Needed: the bar that holds two soft pads at the end of a gripper arm. Origin at the grip centre, on the face toward the shaft; y runs back along the bar.

Each pad is 48 mm long and 40 high, and covers y 24 to 72 or -24 to -72. It is held by M6 screws at 39 and 63 mm from the centre, and by an upright parallel key, 10 × 8 × 28, at 51 mm; the pad's keyway is 5.3 mm deep. The shaft presses each pad with 935 N against the bar and 935 N along it, away from the centre.

Behind the bar runs the arm's 25 mm high tube, from y 121 forward to -48. Its near side has been milled open, and your part has to close it. They are welded together, and the arm's upright begins at y 121. We make ten a year, left and right the same.

Screws through soft pads are poor at resisting a sideways push, so the keys take the 935 N along the bar. A 3 mm deep keyway plus 5.3 mm in the pad holds the 8 mm key with 0.3 mm to spare. On 18 mm of straight flank that is 935 / (18 × 3) = 17 MPa.

With 8 mm of thickness, 5 mm stays under each keyway and the M6 threads get more than one diameter. S355 welds to the tube and is cut by laser, with the keyways milled after.

The front part is 144 × 40, exactly the two pads with the gap between them, so they are backed over their whole face. A tail 25 mm high runs back to 121 mm and closes the tube's open side up to the upright. The shaft touches the pads about 30 mm from the centre and 35 mm in front of the bar, so its two equal pushes together meet the bar's face at 65 mm. At the front that is 17 mm past the tube's end, where only 40 × 5 mm is left under the keyway. With 5.5 mm more to the middle of that section, the bending is 935 × 22.5 = 21 000 N mm, or 21 000 / (40 × 5² / 6) = 126 MPa. The pull along the bar adds 5 MPa, and S355 yields at 355, so it holds. The bar is symmetrical about its length and serves either jaw.

CAD program (CadQuery, mm):

```python
"""Jaw bar. The brief's y is x here; z runs from the face toward the shaft to the tube."""

import cadquery as cq

SIDES = (-1, 1)
TUBE_H = 25
UPRIGHT_Y = -4
REACH_Y = UPRIGHT_Y - TUBE_H
GRIP_Y = -150
JAW_T = 8
PAD_L = 48
PAD_H = 40
PAD_GAP = 48
PAD_SCREW_Y = [15, 39]
KEY_Y = 27
KEY_L = 28
KEY_W = 10
KEY_SEAT = 3
KEY_SLOT = (KEY_L + 0.2, KEY_W)

JAW_SCREW_Y = [s * (PAD_GAP / 2 + y) for s in SIDES for y in PAD_SCREW_Y]
JAW_KEY_Y = [s * (PAD_GAP / 2 + KEY_Y) for s in SIDES]

half = PAD_GAP / 2 + PAD_L
tongue = cq.Workplane("XY").box(
    REACH_Y - GRIP_Y, TUBE_H, JAW_T, centered=(False, True, False)
)
key_seats = (
    cq.Workplane("XY")
    .pushPoints([(y, 0) for y in JAW_KEY_Y])
    .slot2D(*KEY_SLOT, angle=90)
    .extrude(KEY_SEAT)
)
bar = (
    cq.Workplane("XY")
    .box(2 * half, PAD_H, JAW_T, centered=(True, True, False))
    .edges("|Z")
    .fillet(2)
    .union(tongue)
    .faces(">Z")
    .workplane(origin=(0, 0, 0))
    .pushPoints([(y, 0) for y in JAW_SCREW_Y])
    .hole(6)
    .cut(key_seats)
)

result = bar
```
